A 300 mm wafer box stands on its load port by this plate; 200,000 a year. x, y from the wafers' axis, door at +y; heights from the pins' feet.

- Port: 12 mm pins at (±115, 80) and (0, -120) need radial 90° grooves, apex at 14.5, reaching in to 0.8 of those places. A clamp hooks into a 28 x 22 window on the axis.
- Information pads at (±71, -135) and (±33, -150): plugs with 17.5 x 1.5 heads clip through 14 mm holes, 6 deep.
- Antistatic polycarbonate shell: 6.1 mm spigots at (±50, 32) and (0, -60), shoulders at 9.2. Oval ribs, 35 wide inside, surround each pin's travel, with a 21 mm gap towards the axis below 6.2; straight ribs inside them end at 17.5. Posts of 15.4 at (±35.5, -55) pass through.

It bears the loaded box, 9 kg. Washed in pure water; -20 to 60 °C.

Three grooves must centre the box and carry 9 × 9.81 = 88 N. With the weight over the axis, the rear pin takes 80/200 of that, 35 N.

A solid block round each groove would be thick and would sink as it cools. I make each guide a tent with walls of about 3 mm. Its top meets the shell's straight rib at 17.5 mm, so the pin's load goes directly into the shell. The grooves are 23.6 mm wide at the underside, run on 3 mm past the pins' travel and end in cones, which lead the pins in.

A 3 mm deck joins the guides through 19 mm necks in the ovals' gaps, and a rim about 2.5 mm thick stiffens it. A collar of 40 mm stiffens the window where the clamp pulls. At the plug holes the plate is thickened to 6 mm, and a notch beside each lets a blade lift the plug.

It is injection moulded in antistatic polycarbonate, like the shell, and welded on the three spigots. These end in recesses, 4 mm above the underside. A rear wall and two wings complete it.

CAD program (build123d, mm):

```python
"""Bottom plate. Three V guides for the pins of SEMI E57, the clamp's window and four information pads."""

from math import atan2, degrees
from build123d import *

DRAFT = 0.6
PLAY = 0.2
DATUM = -0.7  # plane of the pins' feet: the lowest ribs just clear it
PINS = [(115, 80), (-115, 80), (0, -120)]
PIN_REACH, GROOVE_Z, GROOVE_RUN = 0.8, DATUM + 14.5, 3  # each groove runs on past the pin and ends in a cone
OVAL_R, OVAL_T, NOTCH_W = 20.5, 3, 21
POST_AT, POST_D = (35.5, -55), 15.4  # sensing posts
DECK_Z, DECK_T, RIM_T, RIM_TOP, GUIDE_TOP = 2, 3, 2.4, 13.3, GROOVE_Z + 3
DECK = [(47, -168.5), (47, -10), (82, 38), (64, 63.5), (25, 45)]
SKIRT_TOP = 29.8
WING_X, WING_Y, WING_TOP, WING_FOOT_X = 80, -156, 24.8, 50
PADS, PAD_R, PAD_TOP = [(71, -135), (33, -150)], 14, 14
PLUG_D = 14
PLUG_HEAD = (17.5, 1.5)
PLUG_GRIP = 6
TOWERS, TOWER_TOP, TOWER_T, TOWER_R, SPIGOT_R = [(50, 32), (-50, 32), (0, -60)], 8.5, 2.5, 5, 3.3  # welded to the shell's spigots
CLAMP_WINDOW, COLLAR_D = (28, 22), 40  # a collar stiffens the window that the port's clamp pulls on


def level(z):
    return Plane.XY.offset(z)


def across(y):
    """Sketches in x and z, and extrudes to the rear."""
    return Plane.XZ.offset(-y)


def both_sides(points):
    return [*points, *[(-x, y) for x, y in reversed(points) if x]]


def span(u0, u1, v0, v1, mode=Mode.ADD):
    """A rectangle by its limits."""
    return Polygon((u0, v0), (u1, v0), (u1, v1), (u0, v1), mode=mode)


def face_at(builder, axis, position):
    """The largest face square to the axis at that position."""
    return builder.faces().filter_by(axis).filter_by_position(axis, position - 0.05, position + 0.05).sort_by(SortBy.AREA)[-1]


def grooves():
    """For each port pin: a frame whose x points outward from the middle of the groove, and the pin's travel in it."""
    return [(Pos(Vector(pin) * (1 + PIN_REACH) / 2) * Rot(Z=degrees(atan2(pin[1], pin[0]))), Vector(pin).length * (1 - PIN_REACH)) for pin in PINS]


top, (side, rear) = DECK_Z + DECK_T, DECK[0]
with BuildPart() as plate:
    with BuildSketch(level(DECK_Z)) as deck:
        Polygon(both_sides(DECK))
        fillet(deck.vertices(), 1.5)
    extrude(amount=RIM_TOP - DECK_Z, taper=DRAFT)
    with BuildSketch(level(top)):
        Polygon(both_sides(DECK))
        offset(amount=-RIM_T - PLAY, kind=Kind.INTERSECTION)
    extrude(amount=RIM_TOP, taper=-DRAFT, mode=Mode.SUBTRACT)
    fillet(face_at(plate, Axis.Z, top).edges(), 0.8)
    with BuildSketch(level(DECK_Z)) as skirt:
        span(-side, side, rear, rear + DECK_T)
        fillet(skirt.vertices().group_by(Axis.Y)[0], 1.5)
    extrude(amount=SKIRT_TOP - DECK_Z, taper=DRAFT)
    with BuildPart(mode=Mode.PRIVATE) as wing:
        with BuildSketch(level(DECK_Z)) as wall:
            span(side - 1.5, WING_X, WING_Y, WING_Y + 5)
            fillet(wall.vertices().group_by(Axis.X)[-1].sort_by(Axis.Y)[0], 4.5)
            span(side - 2, WING_X - 3, WING_Y + DECK_T, WING_Y + 6, Mode.SUBTRACT)
        extrude(amount=WING_TOP - DECK_Z, taper=DRAFT)
        with BuildSketch(level(DECK_Z)):  # web from wing to pad
            span(PADS[0][0] - RIM_T, PADS[0][0], WING_Y + 2, PADS[0][1] - PAD_R + 1.5)
        extrude(amount=PAD_TOP - DECK_Z, taper=DRAFT)
        with BuildSketch(across(WING_Y + 5.2)):
            Polygon((WING_FOOT_X, DECK_Z), (WING_X + 1, DECK_Z), (WING_X + 1, RIM_TOP), (WING_X - 2, RIM_TOP))
        extrude(amount=7, mode=Mode.SUBTRACT)
        with BuildSketch(level(DECK_Z)):
            span(side - 1, PADS[0][0], PADS[0][1] - 10, PADS[0][1] + 10)
        extrude(amount=DECK_T, taper=1)
        with BuildSketch(level(DECK_Z)):
            with Locations(PADS[0]):
                Circle(PAD_R)
        extrude(amount=PAD_TOP - DECK_Z, taper=DRAFT)
        with BuildSketch(level(top + 1)):
            with Locations(PADS[0]):
                Circle(PAD_R - RIM_T)
        extrude(amount=PAD_TOP, taper=-1, mode=Mode.SUBTRACT)
        with BuildSketch(level(top)):
            with Locations(PADS[1]):
                Circle(PLUG_HEAD[0] / 2 + 2)
        extrude(amount=1)
        with BuildSketch(level(top)):
            with Locations(*PADS):
                Circle(PLUG_D / 2 + 2.2)
        extrude(amount=PLUG_GRIP - DECK_T, taper=1)
        with BuildSketch(level(DECK_Z), mode=Mode.PRIVATE) as notches:  # a blade goes in here to lift the plug
            with Locations(*both_sides(PADS)):
                span(-2, 2, 0, PLUG_HEAD[0] / 2 + 2.4)
    add([wing.part, wing.part.mirror(Plane.YZ)])
    with Locations(*[Pos(x, y, DECK_Z) * Rot(X=180) for x, y in both_sides(PADS)]):
        CounterBoreHole(PLUG_D / 2, PLUG_HEAD[0] / 2 + PLAY, PLUG_HEAD[1], PLUG_GRIP)
    extrude(notches.sketch, PLUG_GRIP, dir=(0, 0, 1), taper=-DRAFT, mode=Mode.SUBTRACT)
    place, travel = grooves()[2]
    with BuildSketch(level(DECK_Z) * place):
        SlotCenterToCenter(travel, 2 * OVAL_R + 0.6)
    extrude(amount=2 * DECK_T, mode=Mode.SUBTRACT)
    for place, travel in grooves():
        with BuildSketch(level(DECK_Z) * place):
            SlotCenterToCenter(travel, 2 * (OVAL_R - OVAL_T))
            span(-travel / 2 - OVAL_R - 4, 0, 1 - NOTCH_W / 2, NOTCH_W / 2 - 1)
        extrude(amount=DECK_T, taper=1)
        for apex, heights, mode in ((GUIDE_TOP + 1.3, (top, GUIDE_TOP), Mode.ADD), (GROOVE_Z, (0, GROOVE_Z - 0.4), Mode.SUBTRACT)):
            for z in heights:
                with BuildSketch(level(z) * place):
                    SlotCenterToCenter(travel + 2 * GROOVE_RUN, 2 * (apex - z))
            loft(ruled=True, mode=mode)
    with BuildSketch(level(top)):
        with Locations(*TOWERS):
            Circle(TOWER_R + TOWER_T)
    extrude(amount=TOWER_TOP - top, taper=1)
    with BuildSketch(level(DECK_Z)):
        with Locations(*TOWERS):
            Circle(TOWER_R)
    extrude(amount=TOWER_TOP - TOWER_T - DECK_Z, taper=1, mode=Mode.SUBTRACT)
    with BuildSketch(level(DECK_Z)):
        Circle(COLLAR_D / 2)
        Circle(COLLAR_D / 2 - RIM_T, mode=Mode.SUBTRACT)
    extrude(amount=-DECK_Z, taper=1)
    with BuildSketch(level(DECK_Z)):
        RectangleRounded(*CLAMP_WINDOW, 4)
        with Locations(*TOWERS):
            Circle(SPIGOT_R - 0.1)
        with Locations(*both_sides([POST_AT])):
            Circle(POST_D / 2 + 0.4)
    extrude(amount=TOWER_TOP, mode=Mode.SUBTRACT)

result = plate.part
```
